The auger of a pellet stove pushes fuel up a steel tube, and its bearing needs a firm seat on the outside of the hopper's 1.21 mm rear wall, where the tube (53.975 mm outside diameter) comes through and ends 3 mm outside the wall. The bearing unit is held by two M5 bolts 46 mm to each side of the tube's axis, and their ends reach 6.1 mm past the bearing's flat face. When a pellet jams, the auger pushes the bearing away from the hopper with 800 N and the motor's bracket twists with 10 N m; the seat must pass this to the tube. We need 2,000 a year.

The jam load has to get from two bolts into the tube without bending the thin hopper wall, so I use 6.35 mm S235 plate, laser-cut, tapped, and welded to both tube and wall.

Each bolt pulls 400 N, 19 mm outside the tube. That is 7.6 N m on a section about 50 mm wide: 7600 / (50 × 6.35² / 6) = 23 MPa, far below 235. The plate is this thick for the M5 threads, which use nearly all of the bolts' 6.1 mm.

The shape is a rounded diamond, about 120 x 70 mm, wide where the tube is and narrow at the bolts. The bore is 54.4 mm. As the tube ends 3 mm inside it, a recess of 3.3 mm remains for the weld, which then stays below the bearing's face.

CAD program (CadQuery, mm):

```python
"""Feed flange."""

import cadquery as cq

P6 = 6.35
WELD_GAP = 0.4
FEED_TUBE = 53.975
FEED_BOLT_X = 46
BOTH = (-1, 1)


def diamond(width, height):
    return [(width / 2, 0), (0, height / 2), (-width / 2, 0), (0, -height / 2)]


flange = (
    cq.Workplane("XY")
    .polyline(diamond(2 * FEED_BOLT_X + 58, 78))
    .close()
    .extrude(P6)
    .edges("<X or >X")
    .fillet(13)
    .edges("<Y or >Y")
    .fillet(32)
    .faces(">Z")
    .workplane(origin=(0, 0, 0))
    .hole(FEED_TUBE + WELD_GAP)
    .faces(">Z")
    .workplane(origin=(0, 0, 0))
    .pushPoints([(i * FEED_BOLT_X, 0) for i in BOTH])
    .hole(5)
)

result = flange
```
